We need the piece that carries a road-wheel axle under the track beam of a pond-cleaning crawler. Take the beam's underside as datum. The beam is 60 mm square tube with 8 mm corner radii, and the axle's centre lies 24 mm below the datum, square to the beam. The axle is 24.96 mm in diameter, with a waist 22 mm in diameter and 9 mm wide at its middle. It must neither turn nor creep sideways, yet come out for service. A wheel runs on each side, with its inner face 32 mm from the beam's centre line. The track's guide horns pass 68 mm below the datum.

At worst one wheel takes half the loaded machine, 2.4 kN, at 52 mm from the centre line. Everything runs in silty water. There are 720 a year.

The axle needs a long, stiff bore close under the beam, and nothing about the outside has to be precise. A length of S235 flat bar, 40 × 45 mm, sawn at 60 mm and welded to the beam does that. The 60 mm matches the beam and leaves 2 mm to each wheel.

With all 2.4 kN on one wheel, the moment is 2,400 × 52 = 125 N m. Over a 25 × 60 mm bore that gives about 8 MPa at the ends plus 1.6 MPa direct, which is low.

The bore is reamed to 25 mm after welding, so weld heat cannot pull it out of line. It leaves 7.5 mm of steel fore and aft and 8.5 mm below. An M8 set screw enters from one side, square to the bore and midway along it, and bears in the axle's waist. It stops both turning and creeping, and one hex key releases the axle.

CAD program (CadQuery, mm):

```python
"""Axle block. The origin is its middle: x runs along the beam, y up and z along the axle. The beam's underside lies at y = 22.5."""

import cadquery as cq

CARCASS = 14
TREAD = 12
WHEEL_R = 60
WHEEL_Z = WHEEL_R + CARCASS + TREAD
BEAM = 60
BEAM_Z = 140
BEAM_BOTTOM = BEAM_Z - BEAM / 2
BLOCK_W = 40
BLOCK_H = 45
AXLE_D = 25
BLOCK_HOLE_Z = WHEEL_Z - (BEAM_BOTTOM - BLOCK_H / 2)

BLOCK_BORE = (
    cq.Workplane("XY", origin=(0, BLOCK_HOLE_Z, 0))
    .circle(AXLE_D / 2)
    .extrude(BEAM / 2 + 1, both=True)
)
# threads are plain, at their major diameter
BLOCK_TAP = (
    cq.Workplane("YZ", origin=(BLOCK_W / 2, BLOCK_HOLE_Z, 0))
    .circle(8 / 2)
    .extrude(-(BLOCK_W / 2 - 10))
)

block = cq.Workplane("XY").box(BLOCK_W, BLOCK_H, BEAM).cut(BLOCK_BORE).cut(BLOCK_TAP)

result = block
```
